Please design the nut that moves a camera carriage along its screw. Two equal pieces close round the screw, so the yearly need is 40,000.

Datum: the screw's axis and the middle of the carriage's fork. The screw is stainless, greased, Tr8 x 2, with a core of 5.5 mm. The fork has two prongs, 2.5 mm thick along the screw and 11.3 mm apart, and slides over the nut from the side. Its root is 5.7 mm from the axis. Walls stand 7.3 mm from the axis outside the prongs' gap, above and below the fork. The nut may be up to 10 mm high.

The thrust is 30 N at most, friction included, in both directions, over 40 mm of travel at 10 mm/s, for the length of one operation. The fork should leave the nut a little freedom, so that it follows the screw and not the carriage's errors.

Acetal runs well on greased steel, and a nut in two halves avoids the costly part of moulding a thread: half a thread is pushed off its core, with no unscrewing. Close to the split the thread's slope undercuts one flank on each side by up to 0.06 mm, so the piece twists by about 1 degree as it comes off, and the ejectors must leave it free to do so. Both halves are the same piece, one of them turned over, so one mould serves.

Each half is 11 mm wide and 9 mm high and reaches 7 mm from the axis. A groove 2.7 mm high takes the 2.5 mm prong, and the flanges above and below it overlap the prong by 1.35 mm. These carry the thrust. With 0.15 mm between each half and its prong, the fork keeps the pair closed but lets it float.

About four turns of thread are in contact, 0.95 mm deep. That is some 84 mm² in all, so 30 N press with 0.4 MPa, which is little for acetal. The groove is 0.08 mm wider than the screw's thread, for free running. At both ends the thread is cut off blunt, so no thin feather edge is left to break.

The part in FreeCAD (millimetres):

```python
"""Half nut. The half at +y; two of them close round the screw and slide into the carriage's fork."""

import math
import FreeCAD as App
import Part
from FreeCAD import Vector

DRAFT = 0.6  # degrees, on deep moulded walls
PLAY = 0.2  # between mouldings that move
LEAD, THREAD_D, CORE_D, FLANK = 2, 8, 5.5, 15  # Tr8 x 2, ISO 2904
NUT_W, NUT_H, NUT_FLANGE = 11, 9, 14
DECK_T = 2.5


def rectangle(width, height, y):
    """A rectangular wire across y, centred on the y axis."""
    x, z = width / 2, height / 2
    return Part.makePolygon([Vector(-x, y, -z), Vector(x, y, -z), Vector(x, y, z), Vector(-x, y, z), Vector(-x, y, -z)])


def thread_turn(inner, outer, width, flare):
    """One right-hand turn of a trapezoid between two radii, from (+x, z = 0); width at the pitch radius."""
    mid = (THREAD_D - LEAD / 2) / 2
    half = lambda r: width / 2 + flare * (r - mid) * math.tan(math.radians(FLANK))
    section = Part.makePolygon([
        Vector(inner, 0, -half(inner)),
        Vector(outer, 0, -half(outer)),
        Vector(outer, 0, half(outer)),
        Vector(inner, 0, half(inner)),
        Vector(inner, 0, -half(inner)),
    ])
    helix = Part.Wire(Part.makeHelix(LEAD, LEAD, mid))
    return helix.makePipeShell([section], True, True)


groove = thread_turn(CORE_D / 2, THREAD_D / 2 + 0.25, LEAD / 2 + 0.08, -1)
groove.rotate(Vector(0, 0, 0), Vector(0, 0, 1), -90)

depth = NUT_FLANGE / 2
inset = depth * math.tan(math.radians(DRAFT))
nut = Part.makeLoft([rectangle(NUT_W, NUT_H, 0), rectangle(NUT_W - 2 * inset, NUT_H - 2 * inset, depth)], True, True)

slot = DECK_T + PLAY
nut = nut.cut(Part.makeBox(2 * NUT_W, NUT_FLANGE - NUT_W / 2, slot, Vector(-NUT_W, NUT_W / 2, -slot / 2)))
nut = nut.cut(Part.makeCylinder((THREAD_D - LEAD) / 2 + 0.05, 2 * NUT_H, Vector(0, 0, -NUT_H)))
for k in range(-3, 3):
    nut = nut.cut(groove.translated(Vector(0, 0, (k - 0.25) * LEAD)))
for z, start in ((NUT_H / 2 - 0.3, 1), (0.75 - NUT_H / 2, -1)):  # the thread ends blunt
    end = Part.makeCylinder(THREAD_D / 2 + 0.3, 1, Vector(0, 0, min(z, z + start)), Vector(0, 0, 1), 180)
    end.rotate(Vector(0, 0, 0), Vector(0, 0, 1), -90)
    nut = nut.cut(end)

result = nut
Part.show(result)
```
